The right-hand folding tray of a table tennis robot catches 40 mm balls and rolls them into the hopper. Datum: hinge axis, x outward, y rearward, z up, tray open.

- Pins: 8 mm in front (y -95 to -111), 6 mm behind (y 95 to 125). Hinge towers beyond |y| 111 reach 12 mm from the axis.
- A sprung cam presses twelve radial teeth, 0.8 mm high, radius 5.4 to 9.4, against the plane y 108.5. The tray must click every 30 degrees and swing to 96.
- The hopper's sill lies at z -52. Its side, at x 28.5, can take thrust below z -48 for |y| up to 48.
- A net's 20 mm tube, along y at x 630, z -20.5, is pushed in by hand and weighs 10 N.
- Reach: x 643 to 660. Depth below the axis: 80 mm at most.
- Loads: 4 N of balls, and a 50 N hand at the outer end.
- 3,000 a year, used indoors.

The tray is long and has a hollow floor, jaws and lugs, so I mould it in ABS as one piece with 3 mm walls. It ends at x 660. The trough deepens from 17 mm at the tip to 58 at the hinge, a fall of 3.7 degrees, so balls roll in unaided.

The hand sets the root. 50 N at 650 mm is 32.5 N m, and stops close to the pins would lever them out. Instead a 96 mm wide wall, backed by six fins, reaches down to z -55 and leans on the hopper's side. There 630 N spread over 96 x 7 mm, or 0.9 MPa.

The rear lug's face has twelve grooves for the cam's teeth, and the front lug a collar that runs against its tower. Under the tip, two C-shaped jaws with a 17 mm mouth hold the 20 mm tube, which slides in along its length. Slots run along both sides and the tip.

CAD program (FreeCAD, mm):

```python
"""Tray right."""

import FreeCAD as App
import Part
from FreeCAD import Vector
from math import acos, cos, degrees, radians, tan

DRAFT = 0.6
HOPPER_FOOT = 22
HOPPER_HALF = 150
HINGE_X, HINGE_Z, HINGE_R, PIN_PLAY = 120, 218, 10, 0.2
TOWER_CLEAR = 12.4
FRONT_PIN = 8
REAR_PIN = 6
PIN_SEAT = 111.1
LUG_COLLAR = 13
DETENT_TEETH, DETENT_R, DETENT_LIFT, DETENT_TOP, DETENT_RAMP = 12, (5.4, 9.4), 0.8, 6, 8.7  # top and ramp in degrees of turn; the ramps rise at 35 degrees
TRAY_LENGTH, TRAY_HALF, TRAY_CORNER = 660, 143, 52
TRAY_WALL = 3
TRAY_TOP, TRAY_SKIRT, TRAY_CHEEK, TRAY_RIM = 12, -8, -33, 21
TRAY_KINK, TRAY_ROOT_HALF, TRAY_ROOT = 76, 125, -8
LUG_IN, LUG_OUT, LUG_WEB = 95.3, 108.5, (5, 7)  # two webs beside the pin join the lug's walls
LUG_SIDE = LUG_OUT - 0.5
TROUGH_DEEP, TROUGH_SHALLOW = 58, 17
TROUGH = [(-3, -3, -0.03), (4, 5, 0.05), (10, 14, 0.2), (15, 28, 0.44), (22, 48, 0.7), (36, 75, 0.91), (60, 105, 1)]  # inward from the rear and the front rim, share of the depth
SLOT_FIRST, SLOT_PITCH, SLOT_COUNT, SLOT_Y, SLOT_SIZE = 113, 92, 6, 135.5, (26, 5)
TIP_SLOT = (651, 54)
POLE, POLE_X, POLE_Z, CLIP_MOUTH = 20, 630, -20.5, 17  # the net's 20 mm tube slides into two C-shaped jaws under the tip
CLIP_IN, CLIP_OUT, CLIP_WALL, CLIP_LOW = 8, 38, 4, -30
FIN_Y, FIN_LOW = (9, 27, 45), -55
PROP_HALF = 48
PROP_WALL = 2.4


def spot(axis, u, v, w):
    """A point at (u, v) across the axis and w along it."""
    return Vector(*{"x": (w, u, v), "y": (u, w, v), "z": (u, v, w)}[axis])


def lean(height, draft=DRAFT):
    return height * tan(radians(draft))


def rect(u0, u1, v0, v1, r=0):
    return [(u0, v0, r), (u1, v0, r), (u1, v1, r), (u0, v1, r)]


def sketch(corners, axis="z", at=0, inset=0):
    """A closed wire through corners (u, v) or (u, v, radius), drawn in by inset."""
    points = [Vector(c[0], c[1], 0) for c in corners]
    hand = 1 if sum(a.cross(b).z for a, b in zip(points, points[1:] + points[:1])) > 0 else -1
    turns = []
    for k, corner in enumerate(corners):
        come, go = (points[k] - points[k - 1]).normalize(), (points[(k + 1) % len(points)] - points[k]).normalize()
        tip = points[k] + Vector(0, 0, hand).cross(come + go) * (inset / (1 + come.dot(go)))
        if len(corner) > 2 and corner[2]:
            r, half = max(corner[2] - inset * (1 if come.cross(go).z * hand > 0 else -1), 0.3), acos(come.dot(go)) / 2
            turn = [tip - come * (r * tan(half)), tip + (go - come).normalize() * (r / cos(half) - r), tip + go * (r * tan(half))]
        else:
            turn = [tip]
        turns.append([spot(axis, p.x, p.y, at) for p in turn])
    edges = []
    for turn, after in zip(turns, turns[1:] + turns[:1]):
        if len(turn) == 3:
            edges.append(Part.Arc(*turn).toShape())
        if (turn[-1] - after[0]).Length > 1e-5:
            edges.append(Part.LineSegment(turn[-1], after[0]).toShape())
    return Part.Wire(edges)


def block(axis, start, end, corners, draft=DRAFT, inset=0):
    """The outline drawn along the axis, narrowing from start to end by the draft."""
    if not draft:
        return Part.Face(sketch(corners, axis, start, inset)).extrude(spot(axis, 0, 0, end - start))
    wires = [sketch(corners, axis, start, inset), sketch(corners, axis, end, inset + lean(abs(end - start), draft))]
    return Part.makeLoft(wires, True, True)


def boss(axis, at, start, end, d, draft=DRAFT):
    """A round boss or core pin of diameter d at start, which widens toward end."""
    base, way, height = spot(axis, *at, start), spot(axis, 0, 0, end - start), abs(end - start)
    if not draft:
        return Part.makeCylinder(d / 2, height, base, way)
    return Part.makeCone(d / 2, d / 2 + lean(height, draft), height, base, way)


def hole(axis, at, start, end, d):
    return boss(axis, at, start, end, d, 0)


def half_space(axis, side, at=0):
    return block(axis, at, at + side * 900, rect(-900, 900, -900, 900), 0)


def hopper_side(z):
    return HOPPER_HALF - lean(z - HOPPER_FOOT)


def trough(inset):
    """The hollow of a tray, grown by inset: a floor that falls toward the hinge, between the two cheeks."""
    start, end, half = -40, TRAY_LENGTH - TRAY_RIM + 1, TRAY_HALF - TRAY_RIM
    fall = (TROUGH_DEEP - TROUGH_SHALLOW) / end
    levels = []
    for rear, front, share in TROUGH:
        tip, r = end - 0.45 * rear + inset / 2, 36 + inset / 2
        front, rear = front - half - inset / 2, half - rear + inset / 2
        plan = sketch([(start, front), (tip, front, r), (tip, rear, r), (start, rear)])
        plan.Placement = App.Placement(Vector(0, 0, TRAY_TOP - share * TROUGH_DEEP - inset * 0.95),
                                       App.Rotation(Vector(0, 1, 0), -degrees(share * fall)))
        levels.append(plan)
    cheek = [(-30, LUG_IN), (13, LUG_IN), (TRAY_KINK + 30, half + 9), (TRAY_LENGTH + 20, half + 9)]
    form = Part.makeLoft(levels, True, False, False, 8)
    return form.common(block("z", TRAY_TOP + 5, -60, cheek + [(x, -y) for x, y in cheek[::-1]], inset=-inset - lean(TRAY_TOP + 5)))


def tray_deck(inset):
    edge = [(-20, LUG_SIDE), (HINGE_R - 4, LUG_SIDE), (HINGE_R - 4, TRAY_ROOT_HALF), (16, TRAY_ROOT_HALF), (TRAY_KINK, TRAY_HALF), (TRAY_LENGTH, TRAY_HALF, TRAY_CORNER)]
    if inset:
        edge[:3] = [(-25, LUG_SIDE), (HINGE_R - 9, LUG_SIDE), (HINGE_R - 9, TRAY_ROOT_HALF)]
    return block("z", -70, TRAY_TOP - inset, edge + [(x, -y, *r) for x, y, *r in edge[::-1]], inset=inset - lean(70))


def under_skirt():
    edge = [(-60, -12), (HINGE_R - 2, -12), (HINGE_R + 2, TRAY_CHEEK), (20, TRAY_CHEEK), (TRAY_KINK - 6, TRAY_SKIRT), (TRAY_LENGTH + 60, TRAY_SKIRT)]
    return block("y", -200, 200, edge + [(TRAY_LENGTH + 60, -120), (-60, -120)], 0)


def tower_rooms():
    """Where the hopper's hinge towers stand."""
    face = [(-40, TRAY_TOP + 1), (TOWER_CLEAR, TRAY_TOP + 1), (TOWER_CLEAR + lean(83), -70), (-40, -70)]
    return [block("y", way * (LUG_SIDE + 0.2), way * 160, face, 0) for way in (-1, 1)]


def detent_teeth(root, tip, inner, outer):
    """Radial teeth about z, from the height root to the height tip; they stand DETENT_LIFT out of the plane z = 0, toward -z."""
    half = lambda z: DETENT_TOP / 2 + DETENT_RAMP * (1 + z / DETENT_LIFT)
    corners = lambda z: [(r, way * r * tan(radians(half(z)))) for r, way in ((inner - z / 10, -1), (outer + z / 10, -1), (outer + z / 10, 1), (inner - z / 10, 1))]
    levels = [sketch(corners(z), "z", z) for z in (root, tip)]
    tooth = Part.makeLoft(levels, True, True)
    return [tooth.rotated(Vector(0, 0, 0), Vector(0, 0, 1), 360 / DETENT_TEETH * k) for k in range(DETENT_TEETH)]


LUG_FACE = App.Placement(Vector(0, LUG_OUT, 0), App.Rotation(Vector(1, 0, 0), -90))  # of the rear lug


def detent_grooves():
    return [groove.transformed(LUG_FACE.toMatrix()) for groove in detent_teeth(0.3, -DETENT_LIFT - 0.15, DETENT_R[0] - 0.6, DETENT_R[1] + 0.6)]


def pin_hole(way):
    """Through the front (-1) or the rear (1) lug."""
    return hole("y", (0, 0), way * (LUG_IN - 1), way * PIN_SEAT, (FRONT_PIN if way < 0 else REAR_PIN) + PIN_PLAY)


def props():
    """Six fins, and the wall across their ends that props the open tray on the hopper's side."""
    foot, high = hopper_side(HINGE_Z + FIN_LOW) - HINGE_X + 0.02, 38
    face = [(foot - lean(high), FIN_LOW + high), (foot, FIN_LOW)]
    fin = block("y", -150, 150, [*face, (foot + 6, FIN_LOW), (125, -38), (125, -25)], 0)
    wall = block("y", -150, 150, [*face, (foot + PROP_WALL, FIN_LOW), (foot + PROP_WALL + lean(high), FIN_LOW + high)], 0)
    between = lambda low, top: block("z", -20, FIN_LOW - 1, rect(0, 150, low, top), 0.55)
    return [wall.common(between(-PROP_HALF, PROP_HALF)), *[fin.common(between(way * y - 1.5, way * y + 1.5)) for y in FIN_Y for way in (-1, 1)]]


def pole_room(way):
    """The bore of a jaw, which widens outward."""
    room = boss("y", (POLE_X, POLE_Z), way * (CLIP_IN - 1), way * (CLIP_OUT + 1), POLE - 0.1, 0.55)
    # the cone's seam lies in the open mouth, below the axis
    return room.rotated(Vector(POLE_X, 0, POLE_Z), Vector(0, 1, 0), 180) if way > 0 else room


def pole_clip(way):
    """Two lipped walls that close round the pole, and a rib that backs them."""
    tip, middle, mouth, lip = TRAY_LENGTH - 1, way * (CLIP_IN + CLIP_OUT) / 2, CLIP_MOUTH / 2, POLE_Z - POLE / 3
    back = [(tip, TRAY_TOP - 1), (tip - 0.3, TRAY_SKIRT), (tip - 3, TRAY_SKIRT), (tip - 3.3, CLIP_LOW + 7), (tip - 10, CLIP_LOW), (POLE_X - 22, CLIP_LOW), (POLE_X - 68, -9), (POLE_X - 68, TRAY_TOP - 1)]
    clip = block("y", -150, 150, back, 0).common(block("z", TRAY_TOP, CLIP_LOW - 1, rect(500, 700, middle - 1.1, middle + 1.1), 0.55))
    clip = clip.cut(block("y", -150, 150, [(POLE_X - mouth - 1, CLIP_LOW - 1), (POLE_X - mouth - 0.8, POLE_Z), (POLE_X + mouth + 0.8, POLE_Z), (POLE_X + mouth + 1, CLIP_LOW - 1)], 0))
    for side in (-1, 1):
        wall = [(mouth - lean(TRAY_TOP - lip), TRAY_TOP - 1), (mouth, lip), (mouth + 1.2, CLIP_LOW), (mouth + CLIP_WALL - 1.5, CLIP_LOW), (mouth + CLIP_WALL, lip + 3), (mouth + CLIP_WALL + lean(TRAY_TOP - lip), TRAY_TOP - 1)]
        jaw = block("y", -150, 150, [(POLE_X + side * x, z) for x, z in wall], 0)
        clip = clip.fuse(jaw.common(block("z", TRAY_TOP, CLIP_LOW - 1, rect(500, 700, way * CLIP_IN, way * CLIP_OUT), 0.55)))
    return clip.cut(pole_room(way))


def slot(x, y, turn=0):
    """A round-ended slot through the rim, centred on (x, y)."""
    length, width = SLOT_SIZE
    half, r = (length - width) / 2, width / 2
    outline = [
        Part.LineSegment(Vector(-half, -r, 0), Vector(half, -r, 0)),
        Part.Arc(Vector(half, -r, 0), Vector(half + r, 0, 0), Vector(half, r, 0)),
        Part.LineSegment(Vector(half, r, 0), Vector(-half, r, 0)),
        Part.Arc(Vector(-half, r, 0), Vector(-half - r, 0, 0), Vector(-half, -r, 0)),
    ]
    solid = Part.Face(Part.Wire([curve.toShape() for curve in outline])).extrude(Vector(0, 0, -TRAY_WALL - 0.5))
    solid.Placement = App.Placement(Vector(x, y, TRAY_TOP), App.Rotation(Vector(0, 0, 1), turn))
    return solid


def make_tray_right():
    part = tray_deck(0).cut([tray_deck(TRAY_WALL), under_skirt()])
    part = part.fuse(trough(TRAY_WALL).cut(half_space("z", 1, TRAY_TOP - 1)))
    for way in (-1, 1):
        # the lug's outer wall and webs, and the wall that faces the tower
        inner, outer = way * (LUG_IN + 1), way * (LUG_SIDE - 1.5)
        part = part.fuse(block("z", TRAY_TOP - 1, -12, rect(-12, TOWER_CLEAR + 2, way * (LUG_SIDE - TRAY_WALL - 0.4), way * (LUG_SIDE - 0.5)), 0.5))
        part = part.fuse([*[block("z", TRAY_TOP - 1, -9, rect(side * LUG_WEB[0], side * LUG_WEB[1], inner, outer), 0.5) for side in (-1, 1)],
                          block("z", TRAY_TOP - 1, -11.5, rect(TOWER_CLEAR + 0.5, TOWER_CLEAR + 2.9, inner, way * (TRAY_ROOT_HALF - 1.5)), 0.5)])
        part = part.fuse(pole_clip(way))
    part = part.fuse(props())
    part = part.cut([trough(0), *tower_rooms()])
    part = part.cut(block("y", -130, 130, [(-60, TRAY_TOP + 1), (0, TRAY_TOP + 1), (0, TRAY_TOP), (-11.8, TRAY_TOP, 11), (-12, -4), (TRAY_ROOT, -14), (TRAY_ROOT + 0.5, -60), (-60, -60)], 0))
    # the front lug's collar runs on its tower, and the rear lug's face takes the detent's teeth
    part = part.fuse([boss("y", (0, 0), 0.2 - PIN_SEAT, 1.5 - LUG_SIDE, LUG_COLLAR, 2), hole("y", (0, 0), LUG_SIDE - 1.5, LUG_OUT, 2 * DETENT_R[1] + 3.2)])
    part = part.cut(detent_grooves())
    for way in (-1, 1):
        part = part.cut([block("z", 5, TRAY_TOP + 1, rect(-20, -3, way * (LUG_IN + TRAY_WALL + 0.3), way * (LUG_SIDE - TRAY_WALL - 0.6)), 0.5), pin_hole(way)])
    slots = [slot(SLOT_FIRST + k * SLOT_PITCH, way * SLOT_Y) for k in range(SLOT_COUNT) for way in (-1, 1)]
    slots += [slot(TIP_SLOT[0], way * TIP_SLOT[1], 90) for way in (-1, 1)]
    return part.cut(slots).removeSplitter()


result = make_tray_right()
Part.show(result)
```
